Needed: 10,000 a year of the piece that closes the motor end of a bench pump, carries the shaft's rear bearing and takes the mains connections. Sizes run backward from the joint with the housing, and from the shaft axis.

- The stator, 99.9 mm in diameter, sticks out 15 mm and centres this piece. Coil ends, 61 mm in bore, reach 29.4 mm; inside them the turning rotor reaches 23 mm.
- Bearing: 32 × 10 mm, from 34.5 to 44.5 mm, with a 1.6 mm wave washer behind it; 360 N radial, 50 N axial.
- Two M4 × 100 screws, 46.5 mm either side of the axis, enter threads that start 40.5 mm ahead of the joint.
- Snap-in switch: 24 mm square body, 28 mm bezel.
- Cord bushing: 14 mm hole with flats 12.6 mm apart. M4 earth screw.
- Loose leads must not touch the turning shaft.
- Warm air leaves here, yet a 12 mm test finger stays out.

The rear bearing has to line up with the stator bore. The rim therefore fits over the stator itself, with 0.06 mm of play, and rim and bearing seat can be bored in one holding. A380 die casting forms the louvres, hub and switch window together.

The bearing hub reaches forward to 25 mm from the joint, 4.4 mm inside the coil ends and 2 mm short of the rotor. It covers the shaft there, so a slack lead lies on a fixed wall. The hub has 3 to 4 mm of wall round the 32.02 mm seat.

Air leaves through slots 4.6 mm high behind louvres 5.6 mm apart, well under the 12 mm finger. Small bars bridge three of the slots and take cable ties. The cord hole keeps its two flats, which stop the bushing from turning. The earth hole is spot-faced on both sides for bare contact. The screws' lock washers seat 48.5 mm behind the joint, which leaves about 10 mm of thread engaged.

The model, in CadQuery:

```python
"""Rear cover. x runs forward along the shaft, with the joint at x = -72 (SEAM); z runs up, with the shaft axis at z = 66 (AXIS)."""

from math import radians, tan
import cadquery as cq

M4 = (4, 0.7, 3.3)
CLEAR = {M4: 4.5}
STOCK, DRAFT, CORE_DRAFT, CAST_R = 0.5, 0.7, 1.3, 0.8  # on the die castings
LEAD = 0.8
SEAM = -72
BACK = -125
AXIS = 66
SIDE, SOLE, BOTTOM, KNEE, TOP, CORNER = 54, 46, 9.5, 41, 129.5, 10
WALL = 2.4
RIB_T = 2
RIB_OFF = 20
TIE_Y = 46.5
TIE_BOSS = 10
SLAT_Z = 15.7
SLAT_PITCH = 8.2
REAR_SLATS = 11
RECESS, END_T, LOUVRE, VENT_R = 3.5, 2.8, 5.6, (23, 41)
PANEL_X = BACK + RECESS
CORD_AT = (36.5, 28)
CORD_HOLE = 14
CORD_FLATS = 12.6
EARTH_AT = (42, 56)
PIPS = [(0, AXIS), (-41, 20)]
EARTH_SPOT = (9.525, 0.3)
TIE_BARS, TIE_BAR = [(y, SLAT_Z + k * SLAT_PITCH) for y, k in ((30, 4.5), (30, 8.5), (12, 1.5))], (3, 9, 2.5)  # bridges over three vents, for cable ties
SWITCH_AT = (-106, 52.6, 105)
SWITCH_SIZE = 28
SWITCH_CUT = 24
STATOR_X = -37
STACK = 50
STATOR_D = 99.9
REAR_BEARING = (12, 32, 10, 18.4)
REAR_SEAT, REGISTER = REAR_BEARING[1] + 0.02, STATOR_D + 0.06
REAR_X = -116.5
WAVE_H = 1.6
REAR_GUARD = -97  # the rear hub reaches into the winding and keeps the leads off the shaft


def slope(degrees):
    return tan(radians(degrees))


def forward(x, y=0, z=0):
    """A place whose z points forward, toward the housing, and whose y points up."""
    return cq.Location(cq.Plane((x, y, z), (0, 1, 0), (1, 0, 0)))


def backward(x, y=0, z=0):
    return cq.Location(cq.Plane((x, y, z), (0, -1, 0), (-1, 0, 0)))


def drafted(sketch, height, taper, radius=0):
    prism = cq.Workplane().placeSketch(sketch).extrude(height, taper=taper)
    if radius:
        prism = prism.edges(">Z").fillet(radius)
    return prism.val()


def peg(d, height, taper):
    return cq.Solid.makeCone(d / 2, d / 2 - height * slope(taper), height)


def turned(*points):
    """The solid that an outline of (radius, z) sweeps round z."""
    return cq.Workplane("XZ").polyline(points).close().revolve(360, (0, 0, 0), (0, 1, 0)).val()


def seat(d, depth):
    """A bore above z = 0, with its lead-in."""
    r = d / 2
    return turned((0, 0), (r + LEAD, 0), (r, LEAD), (r, depth), (0, depth))


def section(inset):
    """The body's outline across the shaft, inset from its widest."""
    points = [(-SOLE, BOTTOM), (SOLE, BOTTOM), (SIDE, KNEE), (SIDE, TOP), (-SIDE, TOP), (-SIDE, KNEE)]
    widest = cq.Wire.makePolygon([cq.Vector(x, y, 0) for x, y in points], close=True)
    outline = cq.Sketch().face(widest.offset2D(-inset, "intersection")[0])
    for level, radius in ((TOP, CORNER), (KNEE, 2 * CORNER), (BOTTOM, 2.5 + inset)):
        corners = cq.selectors.BoxSelector((-SIDE - 1, level - 5, -1), (SIDE + 1, level + 5, 1))
        outline = outline.vertices(corners).fillet(radius - inset).reset()
    return outline


def motor_room(inset):
    """The inside of the motor's end, with six ribs that fit over the stator and centre the cover."""
    ribs = (
        cq.Sketch()
        .push([(0, AXIS)]).rect(RIB_T, 2 * TOP).reset()
        .push([(0, AXIS - RIB_OFF), (0, AXIS + RIB_OFF)]).rect(2 * SIDE, RIB_T).reset()
        .clean()
        .push([(0, AXIS)]).circle(STATOR_D / 2 - STOCK, mode="s").reset()
        .clean()
    )
    return section(inset).face(ribs, mode="s").clean()


def tie_lugs():
    return cq.Sketch().push([(-TIE_Y - 1, 0), (TIE_Y + 1, 0)]).slot(10.4 - 8.4, 8.4).reset().clean()


REAR_INSET = 0.5
REAR_FLOOR = PANEL_X + END_T
TIE_X = PANEL_X + 1


def switch_window():
    square = SWITCH_CUT + 0.5
    bezel = SWITCH_SIZE + 0.6
    window = cq.Workplane("XZ", origin=SWITCH_AT).rect(square, square).extrude(4, taper=3)
    # a flat seat for the bezel
    return window.union(cq.Workplane("XZ", origin=SWITCH_AT).rect(bezel, bezel).extrude(-3))


def tie_recess(rim, z):
    """Three gaps between the slats: all joined at one end, for a tie screw and the earth screw, and the upper two at the other, for the second tie screw."""
    pocket = cq.Sketch().rect(2 * (SIDE - rim), 2 * SLAT_PITCH + LOUVRE)
    recess = cq.Workplane(obj=drafted(pocket, RECESS, 5).moved(forward(BACK, 0, z)))
    flare = 2 * RECESS * slope(5)
    end = TIE_Y - 11
    for start, rise in ((-SIDE, -SLAT_PITCH / 2), (-TIE_Y + 5.5, SLAT_PITCH / 2)):
        slat = cq.Sketch().rect(end - start + flare, SLAT_PITCH - LOUVRE + flare)
        recess = recess.cut(drafted(slat, RECESS, 5).moved(backward(PANEL_X, (start + end) / 2, z + rise)))
    return recess


def rear_casting():
    rim = REAR_INSET + (SEAM - BACK) * slope(DRAFT) + WALL
    gaps = [(0, SLAT_Z + (k + 0.5) * SLAT_PITCH) for k in range(REAR_SLATS)]
    # between the slats, the blank panel over them, and room for the cord
    sunk = (
        cq.Sketch()
        .push(gaps[:4] + gaps[7:]).rect(2 * SIDE, LOUVRE).reset()
        .push([(0, gaps[-1][1] + SLAT_PITCH - LOUVRE / 2 + SIDE / 2)]).rect(2 * SIDE, SIDE).reset()
        .push([(CORD_AT[0] + 4, gaps[1][1])]).rect(28, 2 * SLAT_PITCH + LOUVRE).reset()
        .face(section(rim), mode="i")
        .clean()
    )
    vents = cq.Sketch()
    for _, z in gaps[1:]:
        rise = abs(z - AXIS)
        inner = max(VENT_R[0] ** 2 - (rise - LOUVRE / 2) ** 2, 16) ** 0.5
        outer = min(((VENT_R[1] + 4) ** 2 - rise ** 2) ** 0.5, VENT_R[1] - 6) if z < AXIS + 5 else VENT_R[1]
        outer = min(outer, 26) if z < KNEE else outer
        middle = (inner + outer) / 2
        vents = vents.push([(-middle, z), (middle, z)]).rect(outer - inner, LOUVRE - 1).reset()
    # two flats keep the bushing from turning
    cord_hole = (
        cq.Sketch()
        .circle(CORD_HOLE / 2 + 0.15)
        .rect(2 * CORD_HOLE, CORD_FLATS + 0.3, mode="i")
        .clean()
    )
    tie_bars = cq.Sketch().push(TIE_BARS).rect(*TIE_BAR[:2]).reset()

    body = drafted(section(REAR_INSET), SEAM - BACK, DRAFT, 1.2)
    room = drafted(motor_room(REAR_INSET + WALL), SEAM - REAR_FLOOR, CORE_DRAFT, CAST_R)
    hub = peg(REAR_BEARING[1] + 8, REAR_GUARD - REAR_FLOOR, 2)
    bore = peg(REAR_BEARING[1] - STOCK, REAR_GUARD - REAR_X + WAVE_H - STOCK, 1.5)
    cover = (
        cq.Workplane(obj=body.moved(backward(SEAM)))
        .cut(room.moved(backward(SEAM)))
        .union(hub.moved(forward(REAR_FLOOR, 0, AXIS)))
        .union(drafted(tie_lugs(), TIE_BOSS, 3).moved(forward(REAR_FLOOR, 0, AXIS)))
        .cut(bore.moved(backward(REAR_GUARD, 0, AXIS)))
        .union(drafted(tie_bars, TIE_BAR[2], 5, CAST_R).moved(forward(REAR_FLOOR)))
        .cut(drafted(sunk, RECESS, 5).moved(forward(BACK)))
        .cut(tie_recess(rim, gaps[5][1]))
        .cut(drafted(vents, END_T, 5).moved(forward(PANEL_X)))
        .cut(drafted(cord_hole, END_T, 3).moved(forward(PANEL_X, *CORD_AT)))
    )
    for at in PIPS:
        cover = cover.union(peg(4.4, RECESS + 0.6, 5).moved(backward(PANEL_X, *at)))
    return cover.cut(switch_window())


def drilled(x, points, d, depth):
    """Round cutters along the shaft, from x."""
    return cq.Workplane("YZ", origin=(x, 0, 0)).pushPoints(points).circle(d / 2).extrude(depth)


TIES = [(-TIE_Y, AXIS), (TIE_Y, AXIS)]

result = (
    rear_casting()
    # it centres on the stator
    .cut(seat(REGISTER, SEAM - STATOR_X + STACK + 1).moved(backward(SEAM, 0, AXIS)))
    .cut(seat(REAR_SEAT, REAR_GUARD - REAR_X + WAVE_H).moved(backward(REAR_GUARD, 0, AXIS)))
    .cut(drilled(TIE_X, TIES, CLEAR[M4], END_T + TIE_BOSS))
    .cut(drilled(TIE_X, TIES, 2 * 3.8, -RECESS))
    .cut(drilled(PANEL_X, [EARTH_AT], CLEAR[M4], END_T))
    .cut(drilled(REAR_FLOOR - EARTH_SPOT[1], [EARTH_AT], EARTH_SPOT[0], RECESS + 1))
    .cut(drilled(PANEL_X + EARTH_SPOT[1], [EARTH_AT], EARTH_SPOT[0], -(RECESS + 1)))
)
```
